Background: a floor robot has a single control, an oval push button in its top deck, worked by a finger or a toe. It acts on a latching switch that has its own return spring.

Heights are from the top of the switch's stem, at rest:
- Stem: 3.3 mm square. It travels 2.5 mm down. The switch's body begins 4.3 mm below the datum.
- Deck opening: an oval of 25.8 × 15.8 mm at its lower edge, 3.5 mm up. It narrows upward by 1° a side and ends 7.4 mm up.
- The button should stand about flush with the deck, and stay guided over its whole travel.
- It mustn't come out when the robot is turned over. The deck is fitted after it.
- 200,000 a year, in the deck's white.

The outline follows the opening with 0.4 mm all round: 25 × 15 mm, with the same 1° of taper. Its top is at 7.6 mm, 0.2 mm proud, so a finger can find it. Pressed fully it is still at 5.1 mm, above the guide's lower edge at 3.5 mm.

A flange of 28 × 18 mm sits 0.6 mm below the deck's guide. It is wider than the opening, so the deck traps the button and the grip on the stem needn't hold it.

That grip is a square socket, 3.22 mm wide and 1.4 mm deep, a light press on the 3.3 mm stem. At full travel its end is 3.9 mm below the datum, 0.4 mm clear of the switch.

Moulded ABS matches the deck. The inside is cored to a 1.2 mm wall and a 1.3 mm top, and the stem is hollow, to keep the visible face from sinking. The stem's wall should be at most 0.8 mm where it meets the top, about 60% of the top. A 5.7 mm stem with a 2.1 mm round hole would have 1.8 mm there. So the stem is 4.7 mm square at the top, and the socket's square hole runs on up to the top, with 0.5° of draft a side. It is 3.11 mm wide there, which leaves a wall of (4.7 − 3.11) / 2 = 0.8 mm. One rib across the hole, 0.8 mm thick at the top and ending at the datum, gives the switch's stem its seat.

CAD program (CadQuery, mm):

```python
"""Button."""

import cadquery as cq

THIN = 1.3
DRAFT = 0.6
BUTTON_L = 25
BUTTON_W = 15
BUTTON_TOP = 64.7
BUTTON_FLANGE_Z = 60
BUTTON_SOCKET = 1.4
SWITCH_OUT = 12.5
SWITCH_STEM = 3.3
BOARD_Z, BOARD_T = 43, 1.6
BOARD_TOP = BOARD_Z + BOARD_T

top, flange = BUTTON_TOP - BOARD_TOP - SWITCH_OUT, BUTTON_FLANGE_Z - BOARD_TOP - SWITCH_OUT
ceiling = top - THIN

button = (
    cq.Workplane("XY", origin=(0, 0, flange))
    .slot2D(BUTTON_L, BUTTON_W)
    .extrude(top - flange, taper=1)
    .faces(">Z")
    .edges()
    .fillet(0.7)
)

# flange under the deck, and a cored stem whose square socket grips the switch
rim = (
    cq.Workplane("XY", origin=(0, 0, flange - 1.1))
    .slot2D(BUTTON_L + 3, BUTTON_W + 3)
    .extrude(1.1, taper=1)
)
cavity = (
    cq.Workplane("XY", origin=(0, 0, flange - 1.1))
    .slot2D(BUTTON_L - 2.4, BUTTON_W - 2.4)
    .extrude(ceiling - flange + 1.1, taper=1)
)
stem = (
    cq.Workplane("XY", origin=(0, 0, ceiling))
    .placeSketch(cq.Sketch().rect(SWITCH_STEM + 1.4, SWITCH_STEM + 1.4).vertices().fillet(0.8))
    .extrude(-(ceiling + BUTTON_SOCKET), taper=DRAFT)
)
socket = (
    cq.Workplane("XY", origin=(0, 0, -BUTTON_SOCKET))
    .rect(SWITCH_STEM - 0.08, SWITCH_STEM - 0.08)
    .extrude(BUTTON_SOCKET)
)
# leaves a 0.8 wall at the top, against sink marks
core = (
    cq.Workplane("XY")
    .rect(SWITCH_STEM - 0.08, SWITCH_STEM - 0.08)
    .extrude(ceiling, taper=0.5)
)
# rib on which the switch's stem seats
rib = (
    cq.Workplane("XY", origin=(0, 0, ceiling))
    .rect(SWITCH_STEM + 0.6, 0.8)
    .extrude(-ceiling, taper=DRAFT)
)

result = button.union(rim).cut(cavity).union(stem).cut(socket).cut(core).union(rib)
```
